Each sprung wheel module of a heavy robot platform hangs under a shelf between two cross walls. The job is that shelf.

Measure along the vehicle from the axle (x), and inboard from the wheel's centre plane (y).

1. The walls' faces are at x = ±309; the shelf is welded between them.
2. The module's top plate lies against the underside. It has M20 threads at (±222, 162) and (±272, 345), and its screws come from above.
3. A locking cylinder stands on top at (0, 200). Its 20 mm rod passes down to the wheel carrier, and four M10 screws hold its flange at ±38 each way.
4. The wheel reaches 120 inboard and can rise 7.5 mm above the shelf's underside.
5. The wheel pushes up with as much as 28 kN when the robot arm is stretched out over it.

Quantity: 48 a year.

Load and threads settle this plate. Taken as one force in the middle, with the ends welded, 28 kN over 618 mm gives 28 × 0.618 / 8 = 2.16 kN m. A plate 260 wide and 20 thick, less the rod's hole, then sees 138 MPa. The push acts 260 outboard of its middle and twists each half with 28 × 0.26 / 2 = 3.6 kN m, about 110 MPa in shear. Together that is 235 MPa, inside S355, and the module's top plate helps.

Twenty millimetres also lets the cylinder's M10 screws engage over 15 mm, so no nuts are needed underneath.

The plate runs from y = 130 to 390. The outer edge stays 10 mm clear of the wheel, which would otherwise strike it at the top of its travel. 

It is a rectangle with nine holes: plasma cut, then drilled in a jig so that every module fits every shelf.

The model, in CadQuery:

```python
"""Wheel shelf."""

import cadquery as cq

BULKHEAD_Y = (505, 1135)
BULKHEAD_T = 12
SHELF_T = 20
SHELF_X = (660, 920)
TRACK = 2100
LOCK_Z = -200
CLEAR = {3: 3.4, 4: 4.5, 5: 5.5, 6: 6.6, 8: 9, 10: 11, 12: 13.5, 14: 15.5, 16: 17.5, 20: 22, 24: 25}

WELL = BULKHEAD_Y[1] - BULKHEAD_Y[0] - BULKHEAD_T
MODULE_BOLTS = [(s * x, z) for x, z in ((222, -162), (272, -345)) for s in (-1, 1)]
LOCK_SCREWS, LOCK_ROD_HOLE = [(x, y) for x in (-38, 38) for y in (-38, 38)], 25

result = (
    cq.Workplane("XY")
    .box(WELL, SHELF_X[1] - SHELF_X[0], SHELF_T, centered=(True, False, False))
    .translate((0, TRACK / 2 - SHELF_X[1], 0))
    .faces(">Z")
    .workplane(origin=(0, 0, SHELF_T))
    .pushPoints([(x, -z) for x, z in MODULE_BOLTS])
    .hole(CLEAR[20])
    .pushPoints([(0, -LOCK_Z)])
    .hole(LOCK_ROD_HOLE)
    .pushPoints([(x, y - LOCK_Z) for x, y in LOCK_SCREWS])
    .hole(10)
)
```
